Front carrier for a plug-in switch fan module, 60,000 a year; air leaves through its face. Datum: face centre, x right, y inward, z up, mm.

- Bay: 82.7 x 85.5, with 2 mm gaskets squeezed to 1.35.
- Fan: 80 square, y 15 to 53.
- Rear plate: flange insides z ±41.4; 3.2 rivets at y 59, x ±25.4 (top), ±20 (bottom).
- Latch slide, moving 3.2 right: 1 mm catches, tips at x -43.2, z ±11, y 5.5 to 13.1; 1 x 7.2 prongs through the face at x 27 to 28, z ±4.8; its 7.7 N spring needs a seat at x 3, y 3.3.
- Handle: 6.2 square lugs at x 35.8, z ±16.3; 2.9 screws at z ±10.
- Retainer skid, 10 high: leaves the left side at y 7 to 11.5.
- Lamp tip: 1.8, at x -36.5, z -38.
- Loads: 100 N either way on the handle, 50 N per catch.

The volume pays for a progressive die, so I fold the carrier from 0.8 mm DC01 steel and zinc plate it afterwards. The face is a honeycomb, 4.2 across flats with 0.8 webs, left solid around the spring seat, handle and lamp.

The front is 80 x 82.8, which leaves the gaskets their 1.35 all round. Behind them the decks step out by 0.8. The side walls end at y 14.6 and 12, ahead of the fan. Tongues run on under the rear plate's flanges to the rivets, with chamfered corners to lead in.

A 4 mm wide tab lanced from the face seats the spring: 7.7 N x 2.5 mm bends it to about 45 MPa. Each catch bears on the end of its wall slot with 50 N over 0.8 x 1.0 mm, 63 MPa. The prong holes are 5.2 wide, so the slide can shift 4.2 right while it is fitted; its catch tips then clear the wall's inside by 0.2.

CAD program (CadQuery, mm):

```python
"""Housing."""

import cadquery as cq
from math import cos, radians, tan

THIN, THICK, BEND_R, K_FACTOR = 0.8, 1.0, 0.5, 0.38
THIN_BEND = THIN + BEND_R
PLAY, SLIP, NEST = 0.2, 0.3, 0.1  # a side: at mouldings and punched holes, across bends, and between sheets that a rivet draws together
LEAD_IN = 2
SKID_H = 10
LEFT_SKID = (7, 8.7, 11.5)
FAN_FRONT = 15
WIDTH, HEIGHT, RIGHT_DEPTH = 80, 82.8, 12
LEFT_DEPTH = FAN_FRONT - 0.4
DECK_W = WIDTH - 2 * THIN_BEND
JOGGLE_ANGLE, JOGGLE_UP, JOGGLE_DOWN, DECK_END = 30, 12.5, 52.9, 52
FLOOR_W, TONGUES, TONGUE_END = 69, {1: 68, -1: 52}, 63.8  # the lower deck; the upper and lower tongues' widths
HEX_PITCH, HEX_COLUMNS, HEX_ROWS = 5, 15, 18  # the webs are as wide as the sheet is thick
ROW = HEX_PITCH * cos(radians(30))
GRILLE_LANDS = [(-7.5, 7.5, -ROW, ROW), (25, 40, -4 * ROW, 4 * ROW), (30, 40, -5 * ROW, 5 * ROW), (-40, -32.5, -40, -7.4 * ROW)]  # lance, handle, lamp
LAMP, LAMP_D = (-36.5, -38), 2.2
LANCE_X, LANCE_W, LANCE_DEPTH = 3, 4, 6.2  # the face that the spring bears on, the tab's width and reach
LANCE_CUT = LANCE_DEPTH - THIN_BEND + radians(90) * (BEND_R + K_FACTOR * THIN)
HANDLE_OUT = 22
HANDLE_RIGHT = 39.6
POST_W = 7
RETURN_T = 4
DRAFT = 0.7
POST_LEFT = HANDLE_RIGHT - POST_W
LUG_X = 35.8
LUG_Z = 16.3
LUG = 6.2
SCREW_Z = 10
SCREW_HOLE = 3.2
SLIDE_H = 23
STROKE, FIT_SHIFT = 3.2, 4.2  # in use, and while the slide is put in
PRONG_W = 7.2
PRONG_Z = 4.8
BUTTON_WALL = 1.2
BUTTON_OUT = HANDLE_OUT - RETURN_T - SLIP
BUTTON_R = 1.7
PRONG_X = POST_LEFT - (BUTTON_OUT - BUTTON_R) * tan(radians(DRAFT)) - STROKE - BUTTON_WALL  # squeezed, the button meets the handle
CATCH_FRONT = 5.5
CATCH_REAR = 13.1
CATCH_PLAY = 0.1  # ahead of the catch in its slot; the bay's wall drags it there
PLATE_H = HEIGHT + 2 * THICK
REAR = 74
TONGUE_HOLE = 3.8
RIVET_X = {1: 25.4, -1: 20}
RIVET_Y = 59
HANDLE_SCREWS = [(LUG_X, -SCREW_Z), (LUG_X, SCREW_Z)]
TOP = PLATE_H / 2


def block(x, y, z):
    """A box between pairs of limits."""
    size = [max(v) - min(v) for v in (x, y, z)]
    return cq.Workplane("XY", origin=(min(x), min(y), min(z))).box(*size, centered=False)


def bent(plane, points, thick, start, end):
    """Sheet along a middle line in the plane, from start to end along the plane's normal."""
    points = [cq.Vector(*p) for p in points]
    ways = [(b - a).normalized() for a, b in zip(points, points[1:])]
    normals = [cq.Vector(-w.y, w.x) for w in ways]
    radius = BEND_R + thick / 2
    # Points on the middle line, each with the normal there: the ends, and three to a bend
    stations = [(points[0], normals[0])]
    for p, u, v, m, n in zip(points[1:], ways, ways[1:], normals, normals[1:]):
        half = u.getAngle(v) / 2
        reach = radius * tan(half)
        stations += [
            (p - u * reach, m),
            (p + (v - u).normalized() * (radius / cos(half) - radius), (m + n).normalized()),
            (p + v * reach, n),
        ]
    stations.append((points[-1], normals[-1]))
    left = [(p + n * (thick / 2)).toTuple()[:2] for p, n in stations]
    right = [(p - n * (thick / 2)).toTuple()[:2] for p, n in reversed(stations)]

    section = cq.Workplane(plane).workplane(offset=start).moveTo(*right[-1])
    for rim in (left, right):
        section = section.lineTo(*rim[0])
        for i in range(1, len(rim) - 1, 3):
            section = section.lineTo(*rim[i]).threePointArc(rim[i + 1], rim[i + 2])
        section = section.lineTo(*rim[-1])
    return section.close().extrude(end - start)


def corners(piece, direction, y):
    """The corners of a sheet's outline at depth y: its short edges along the direction."""
    return piece.edges(direction).filter(lambda e: abs(e.Center().y - y) < 0.01 and e.Length() < THICK + 0.01).vals()


def honeycomb(width, height, web, lands):
    """Hexagons in a field about the axis, cut off at its rim and at the lands (x0, x1, z0, z1) that stay solid."""
    cells = [((r - HEX_ROWS // 2) * ROW, (c - HEX_COLUMNS // 2 - r % 2 / 2) * HEX_PITCH) for r in range(HEX_ROWS + 1) for c in range(HEX_COLUMNS + r % 2)]
    field = cq.Workplane("ZX").pushPoints(cells).polygon(6, (HEX_PITCH - web) / cos(radians(30))).extrude(THIN)
    field = field.intersect(block((-width / 2, width / 2), (0, THIN), (-height / 2, height / 2)))
    for x0, x1, z0, z1 in lands:
        field = field.cut(block((x0, x1), (0, THIN), (z0, z1)))
    return field.solids().filter(lambda s: s.Volume() > 5 * THIN)


land, run, mid = (HEIGHT - THIN) / 2, THIN / tan(radians(JOGGLE_ANGLE)), THIN / 2
deck = [(mid, land), (JOGGLE_UP, land), (JOGGLE_UP + run, land + THIN), (JOGGLE_DOWN, land + THIN), (JOGGLE_DOWN + run, land), (TONGUE_END, land)]
side, side_h = (WIDTH - THIN) / 2, HEIGHT / 2 - THIN_BEND
housing = bent("YZ", [(y, -z) for y, z in deck[::-1]] + deck, THIN, -DECK_W / 2, DECK_W / 2).union(
    bent("XY", [(-side, LEFT_DEPTH), (-side, mid), (side, mid), (side, RIGHT_DEPTH)], THIN, -side_h, side_h)
)
for way in (-1, 1):
    housing = housing.cut(block((way * FLOOR_W / 2, way * WIDTH), (JOGGLE_UP - 0.5, REAR), (-HEIGHT, -side_h)))
    for level, tongue in TONGUES.items():  # the decks narrow to tongues that run under the fan plate's flanges
        housing = housing.cut(block((way * tongue / 2, way * WIDTH), (DECK_END, REAR), (0, level * HEIGHT)))
    # Notches for the handle's lugs
    housing = housing.cut(block((LUG_X - LUG / 2 - PLAY, WIDTH), (0, THIN_BEND), (way * (LUG_Z - LUG / 2 - PLAY), way * (LUG_Z + LUG / 2 + 3 * PLAY))))
    # Slots for the catches
    housing = housing.cut(block((-WIDTH / 2, -WIDTH / 2 + THIN), (CATCH_FRONT - CATCH_PLAY, CATCH_REAR + PLAY), (way * (SLIDE_H / 2 - THICK - SLIP), way * (SLIDE_H / 2 + SLIP))))
# The window for the retainer's left skid
housing = housing.cut(block((-WIDTH / 2, -WIDTH / 2 + THIN), (LEFT_SKID[0] - PLAY, LEFT_SKID[2] + NEST), (-SKID_H / 2 - PLAY, SKID_H / 2 + PLAY)))
housing = housing.newObject(corners(housing, "|Z", TONGUE_END)).chamfer(LEAD_IN)
housing = housing.newObject(
    corners(housing, "|Z", DECK_END) + corners(housing, "|X", LEFT_DEPTH) + corners(housing, "|X", RIGHT_DEPTH)
).fillet(0.5)
for level, x in RIVET_X.items():
    housing = housing.cut(cq.Workplane("XY").pushPoints([(-x, RIVET_Y), (x, RIVET_Y)]).circle(TONGUE_HOLE / 2).extrude(level * TOP))
housing = housing.cut(
    cq.Workplane("XZ")
    .pushPoints([LAMP])
    .circle(LAMP_D / 2)
    .pushPoints(HANDLE_SCREWS)
    .circle(SCREW_HOLE / 2)
    .pushPoints([(PRONG_X - THICK, -PRONG_Z), (PRONG_X - THICK, PRONG_Z)])  # the prongs' holes; their left ends stop the slide
    .rect(THICK + FIT_SHIFT, PRONG_W + 2 * SLIP, centered=(False, True))
    .pushPoints([(LANCE_X + THIN_BEND - LANCE_CUT, 0)])
    .rect(LANCE_CUT, LANCE_W, centered=(False, True))
    .extrude(-THIN)
)
# The lanced tab seats the spring.
housing = housing.union(bent("XY", [(LANCE_X + 2, mid), (LANCE_X + mid, mid), (LANCE_X + mid, LANCE_DEPTH)], THIN, -LANCE_W / 2, LANCE_W / 2))
housing = housing.cut(honeycomb(HEX_COLUMNS * HEX_PITCH, HEX_ROWS * ROW, THIN, GRILLE_LANDS))

result = housing
```
